A drone's folding arm turns in a shallow pocket, and this piece is the pocket's ceiling. With the pivot axis as origin, x along the open arm and z = 0 at the arm's middle, it rests on walls that end at z = 10.3 and steadies a 4.95 mm axle up to z = 15. Screws come down at (-3.3, -19) and (-30.5, 34), both M3, and at (21, 31.5), a 2.9 mm tapping screw. At (11.6, 13.8) it guides a 6 mm ball, centred at z = 11.3, in an 8 x 4 mm bush, and backs a spring of 5.8 mm outside and 3.8 mm inside diameter between z = 13.6 and 28.6. The spring pushes with up to 46 N, and the arm can load the axle's end with 100 N sideways. A speed controller of 24 x 32 x 7 mm, centred at (-19, 6), needs cooling air from the pocket, and three motor leads pass in an 8 mm grommet at (-2, 36). The body leaves x -36 to 61, y -46 to 45 and z up to 34, trimmed by its curved skin. Within that, a boss of the lid, up to 7.6 mm across, comes down over the axle's end to z = 15; the lid's ribs reach down to z = 21 beside it and 28 farther out, and keep 11 mm from the ball's axis. Yearly need: 6,000.

Spring, axle and electronics all meet on one thin plate, so the work is in leading forces to the screws. Moulded PA6-GF30 gives clips, tower and bores in one shot; the plate is 1.2 mm.

- **Axle.** An 8 mm collar with a 5 mm bore holds it over 4.3 mm above the lead-in: 100 N / (5 × 4.3) = 4.7 MPa.
- **Spring tower.** It stands 18 mm above the plate and pushes it up with 46 N, away from the screws. One gusset ties it to the collar and another runs toward the third screw; a rib joins the collar to the first.
- **Spring seat.** A pip of 3.88 mm grips the last coil, so the spring stays in while the cap is lowered.
- **Speed controller.** It lies on two rails over a 16 x 26 mm window, held by two clips with 0.5 mm barbs. Openings under the barbs let the mould form them on a straight pull. Their edges lean 4°, because steel shuts on steel there.

The model, in CadQuery:

```python
"""Right pivot cap."""

import math
import cadquery as cq

DRAFT = 0.6  # degrees, on moulded walls, ribs and bosses
SHUT_OFF = 4  # degrees, where a mould's steel shuts on steel
RIB = 0.9
ROOT_R = 0.6  # in the inside corners of mouldings, half their wall
LEAD_IN = 0.4  # on bores and ends that are put together
BELLY, RIM = 37, 113
HALF_LENGTH, KEEL_END = 211, 149
STAGGER = 74  # each end of the tail hull is so much longer, so that the folded arms lie side by side
HULL_END = [(59, HALF_LENGTH, 12, KEEL_END), (105, HALF_LENGTH, 34, KEEL_END), (130, 209, 47, KEEL_END), (148, 175, 46, 141), (143, 141, 33, 134), (109, 115, 26, 121)]
WAIST = [(130, -92, 63, -108), (93, -58, 34, -72), (93, -10, 34, -20), (93, 35, 34, 30), (93, 84, 29, 86)]
BILGE = [(0, BELLY), (0.22, BELLY + 0.2), (0.97, 54), (1, RIM)]  # (share of the way from keel to rim, z)
WALL = 1.3
ARM_Z, PIVOT_X, PIVOT_Y = 85, 98, 148
TUBE_W = 28
BUSH_BORE = 5
SLEEVE_Z = -18
SLEEVE_L = 35
STEM_L = 2
PILOT_L = 2
PLATE = 1.2
POCKET_Z = (-10, 10.3)
COLLAR_D = 8
COLLAR_Z = (SLEEVE_Z + STEM_L, SLEEVE_Z + SLEEVE_L - PILOT_L)
COLUMN_D, STOP_D = 6, 6.4
COLUMN_GROWTH = POCKET_Z[1] * math.tan(math.radians(DRAFT))
COLUMNS = [(-COLUMN_D / 2 - COLUMN_GROWTH - 0.15, -19), (-30.5, 34)]  # the first backs the stop of the folded arm
OPEN_STOP = (21, TUBE_W + STOP_D / 2 + COLUMN_GROWTH + 0.15)
POCKET_SIDE = 42.5
PLATE_BACK = -35.5
GROMMET_AT = (-2, 36)
GROMMET_HOLE = 8
DETENT_R, DETENT_ANGLE, BALL_D, GUIDE_D, GUIDE_L = 18, 50, 6, 8, 4
DETENT_LIFT = 1.7
CAM_Z = (7.5, 10)
DETENT_AT = (DETENT_R * math.cos(math.radians(DETENT_ANGLE)), DETENT_R * math.sin(math.radians(DETENT_ANGLE)))
BALL_Z = CAM_Z[1] - DETENT_LIFT + BALL_D / 2
SPRING_D = 5.8
SPRING_WIRE = 1
SPRING_FITTED = 15
SPRING_Z = BALL_Z + math.sqrt(BALL_D**2 - (SPRING_D - 2 * SPRING_WIRE) ** 2) / 2
ESC_SIZE, ESC_AT, ESC_Z, ESC_WINDOW = (24, 32, 7), (-19, 6), 13, (16, 26)
CLIP_W, CLIP_BARB = 7, 0.5
CLIP_FACE, CLIP_HOOK = ESC_SIZE[0] / 2 + 0.1, ESC_Z + ESC_SIZE[2] + 0.1
CLIP_TOP = CLIP_HOOK + 1.8


def lean(length, draft=DRAFT):
    return abs(length) * math.tan(math.radians(draft))


def stations():
    """The stations round the hull's end, as seen from the pivot."""
    dx = PIVOT_X + STAGGER
    waist = [(x - dx, -y - PIVOT_Y, u - dx, -v - PIVOT_Y) for x, y, u, v in WAIST[2::-1]]
    return waist + [(x - PIVOT_X, y - PIVOT_Y, u - PIVOT_X, v - PIVOT_Y) for x, y, u, v in HULL_END[::-1]]


def waterline(reach, inset):
    """A curvature-continuous outline between keel (reach 0) and rim (1), as the poles of a uniform cubic spline."""
    poles = [cq.Vector(u + (x - u) * reach, v + (y - v) * reach) for x, y, u, v in stations()]
    legs = [(b - a).normalized() for a, b in zip(poles, poles[1:])]
    mitres = [(a + b) * (1 / (1 + a.dot(b))) for a, b in zip(legs, legs[1:])]
    return [p + cq.Vector(-m.y, m.x) * inset for p, m in zip(poles[1:-1], mitres)]


def bilge(wall):
    return [(reach, z + wall * up, wall * inward) for (reach, z), (inward, up) in zip(BILGE, ((0, 1), (0.3, 1), (1, 0.65), (1, 0)))]


def weights(t):
    return ((1 - t) ** 3, 3 * t * (1 - t) ** 2, 3 * t**2 * (1 - t), t**3)


def pocket_plate(z, thickness):
    """A plate that fills what the hull's end leaves room for at that height above the arm's axis."""
    levels = bilge(WALL + 0.4)
    below, above = 0.0, 1.0
    for _ in range(50):
        t = (below + above) / 2
        if sum(w * level[1] for w, level in zip(weights(t), levels)) < ARM_Z + z:
            below = t
        else:
            above = t
    lines = [waterline(reach, inset) for reach, _, inset in levels]
    poles = [sum((p * w for p, w in zip(net, weights(t))), cq.Vector()) for net in zip(*lines)]
    knots = [(a + b * 4 + c) * (1 / 6) for a, b, c in zip(poles, poles[1:], poles[2:])]
    tangents = [(poles[2] - poles[0]) * 0.5, (poles[-1] - poles[-3]) * 0.5]
    room = (
        cq.Workplane(origin=(0, 0, z))
        .spline(knots, tangents=tangents, parameters=[float(i) for i in range(len(knots))], scale=False)
        .lineTo(-60, 60)
        .close()
        .extrude(thickness)
    )
    side = POCKET_SIDE + 1.2
    reach = (
        cq.Workplane(origin=(0, 0, z))
        .polyline([(PLATE_BACK, -17), (-12, -26), (-12, -45), (60, -45), (60, side), (PLATE_BACK, side)])
        .close()
        .extrude(thickness)
    )
    return room.intersect(reach)


def post(at, root, tip, d, draft=DRAFT):
    """A boss or core pin, d across at its tip."""
    length = abs(tip - root)
    return cq.Solid.makeCone(d / 2 + lean(length, draft), d / 2, length, cq.Vector(*at, root), cq.Vector(0, 0, tip - root))


def rib(a, b, root, tip, t=RIB, draft=DRAFT):
    """An upright rib from a to b, t thick at its tip."""
    a, b = cq.Vector(a), cq.Vector(b)
    run, grow = b - a, 2 * lean(tip - root, draft)
    plane = cq.Plane((a + b) * 0.5 + cq.Vector(0, 0, root), run, cq.Vector(0, 0, 1))
    return cq.Workplane(plane).rect(run.Length + grow, t + grow).extrude(tip - root, taper=draft)


def gusset(a, b, root, high, low, t=RIB):
    """A rib whose edge slopes from high at a to low at b."""
    run = cq.Vector(b) - cq.Vector(a)
    start, end = -1, run.Length + 1
    plane = cq.Plane(cq.Vector(a), run, run.cross(cq.Vector(0, 0, 1)))
    side = cq.Workplane(plane).polyline([(start, root), (end, root), (end, low), (start, high)]).close().extrude(2 * t, both=True)
    return rib(a, b, root, high, t).intersect(side)


def lead_in(at, mouth, d):
    """The chamfer of a bore that runs up from its mouth."""
    return cq.Solid.makeCone(d / 2 + LEAD_IN, d / 2 - 0.1, LEAD_IN + 0.1, cq.Vector(*at, mouth), cq.Vector(0, 0, 1))


def clip_pair(profile):
    """That profile on both sides of the speed controller, between edges that lean for the mould's shut-off."""
    x, y = ESC_AT
    edges = rib((x - ESC_SIZE[0], y), (x + ESC_SIZE[0], y), POCKET_Z[1] - 1, CLIP_TOP, CLIP_W, SHUT_OFF)
    return [
        cq.Workplane("XZ", origin=(x, y, 0)).polyline([(s * u, z) for u, z in profile]).close().extrude(CLIP_W, both=True).intersect(edges)
        for s in (1, -1)
    ]


def clip_windows():
    """The mould reaches the barbs of the speed controller's clips through these."""
    low, inner = POCKET_Z[1] - 1, CLIP_FACE - CLIP_BARB - 0.4
    return clip_pair([(CLIP_FACE + lean(CLIP_HOOK - low), low), (CLIP_FACE, CLIP_HOOK), (inner, CLIP_HOOK), (inner - lean(CLIP_HOOK - low, SHUT_OFF), low)])


low, seat = POCKET_Z[1], SPRING_Z + SPRING_FITTED
high, (x, y), (width, length, _) = low + PLATE, ESC_AT, ESC_SIZE

parts = [post((0, 0), high, COLLAR_Z[1], COLLAR_D), post(DETENT_AT, high, seat + PLATE, BALL_D + 2.4), post(DETENT_AT, high, low + GUIDE_L + PLATE, GUIDE_D + 2.8)]
# Webs carry the spring's push to the collar and to two screws
parts += [gusset(DETENT_AT, cq.Vector(DETENT_AT).normalized() * 3, high, seat, COLLAR_Z[1] - 1.5, 1.1)]
near = [cq.Vector(at) + (cq.Vector(start) - cq.Vector(at)).normalized() * 4.2 for start, at in ((DETENT_AT, OPEN_STOP), ((0, 0), COLUMNS[0]))]
parts += [gusset(DETENT_AT, near[0], high, seat, COLLAR_Z[1], 1.1), rib((0, 0), near[1], high, COLLAR_Z[1] - 0.5, 1.1)]
for s in (1, -1):
    rail, end = x + s * (width / 2 - 2.8), y + s * (length / 2 + 0.7)
    parts += [rib((rail, y - length / 2 + 1.5), (rail, y + length / 2 - 1.5), high, ESC_Z), rib((x + 4, end), (x + 8, end), high, ESC_Z + 1.5)]
face, barb = CLIP_FACE, CLIP_FACE - 0.1 - CLIP_BARB
parts += clip_pair([(face, high), (face + 1.1, high), (face + 0.85, CLIP_TOP), (face + 0.2, CLIP_TOP), (barb, CLIP_HOOK + 0.4), (barb, CLIP_HOOK), (face, CLIP_HOOK)])

cap = pocket_plate(low, PLATE)
for part in parts:
    cap = cap.union(part)

# Walls, ribs and bosses have a fillet round their roots
floor = cap.faces("|Z").filter(lambda f: abs(f.Center().z - high) < 0.001).val()
roots = [edge for wire in floor.innerWires() for edge in wire.Edges()]
cap = cap.newObject(roots).fillet(ROOT_R)

cap = cap.cut(cq.Workplane(origin=(x, y, low)).rect(*ESC_WINDOW).extrude(PLATE).edges("|Z").fillet(3))
for window in clip_windows():
    cap = cap.cut(window)

cap = (
    cap.cut(post(DETENT_AT, low, seat, BALL_D + 0.1))
    .cut(cq.Workplane(origin=(*DETENT_AT, low)).circle(GUIDE_D / 2).extrude(GUIDE_L))
    .cut(lead_in(DETENT_AT, low, GUIDE_D))
    .cut(cq.Workplane(origin=(0, 0, low)).circle(BUSH_BORE / 2).extrude(COLLAR_Z[1] - low))
    .cut(lead_in((0, 0), low, BUSH_BORE))
)
for points, d in (([GROMMET_AT], GROMMET_HOLE), ([OPEN_STOP], 3.1), (COLUMNS, 3.4)):
    cap = cap.cut(cq.Workplane(origin=(0, 0, low)).pushPoints(points).circle(d / 2).extrude(PLATE))

# The spring's last coil grips this pip, so that it stays in while the cap is lowered
pip = SPRING_D - 2 * SPRING_WIRE + 0.08
cap = cap.union(cq.Workplane(origin=(*DETENT_AT, seat)).circle(pip / 2).extrude(-1.2))
cap = cap.union(post(DETENT_AT, seat - 1.2, seat - 2, pip - 0.9, 29))

result = cap
```
